This is the pipe that feeds four spray nozzles on a cleaning drone; 50 a year.

Datum: the pipe's middle. A swivel hub, 22 mm long with a 10.1 mm bore, is bonded round it there and brings in liquid at 15 bar through a 3.5 mm cross hole. The bought nozzle bodies clamp on a 10 mm tube, each with a 3.9 mm spigot that enters the pipe's wall. They stand at 160 and 480 mm on both sides and spray square to the feed hole. Screwed caps with an M10 × 1 thread, 8 mm deep, close the ends, so that the pipe can be flushed. Each end of the pipe goes 9.4 mm into its cap, past the cap's thread, and presses on a sealing disc.

The nozzles' recoil is 13 N in all. If an end brushes a gutter, take 20 N there. The liquids are moss killer and cleaner.

The nozzle bodies and the hub fix the outside at 10 mm, so I start from drawn 6061-T6 tube, cut to 1,037 mm and clear anodised. That leaves room for nozzle and cap beyond the last port.

A 1.5 mm wall is needed for the end threads: M10 × 1, cut with a die, leaves about 0.9 mm of metal under them. They run 11 mm along the pipe from each end, so that the caps reach their seals. Pressure asks little: 1.5 × 7 / (2 × 1.5) = 3.5 MPa.

The recoil bends the pipe in the nozzles' plane, with 3.25 N × (480 + 160) mm = 2,080 N mm at the middle, or 28 MPa. The 3.5 mm feed hole goes through at right angles to that plane, where this bending puts no stress.

The four 4 mm ports pierce one wall only. A 20 N knock at the end gives about 155 MPa at an inner port, under the yield of about 276 MPa. A knock along the feed hole's direction bends the pipe across that hole instead: 20 N × 518.5 mm = 10,370 N mm at the middle, or about 260 MPa if the bonded hub carried none of it. That is still under the yield, but with little to spare.

CAD program (CadQuery, mm):

```python
"""Boom."""

import cadquery as cq

FEED_D = 3.5
BOOM_D, BOOM_WALL, BOOM_L, PORT, NOZZLE_X = 10, 1.5, 1037, 4, (-480, -160, 160, 480)


def make_boom():
    tube = (
        cq.Workplane("YZ")
        .workplane(offset=-BOOM_L / 2)
        .circle(BOOM_D / 2)
        .circle(BOOM_D / 2 - BOOM_WALL)
        .extrude(BOOM_L)
    )
    # the feed holes lie where the recoil puts no stress
    feed = cq.Workplane("XZ").circle(FEED_D / 2).extrude(BOOM_D, both=True)
    ports = (
        cq.Workplane("XY")
        .pushPoints([(x, 0) for x in NOZZLE_X])
        .circle(PORT / 2)
        .extrude(-BOOM_D)
    )
    return tube.cut(feed).cut(ports)


result = make_boom()
```
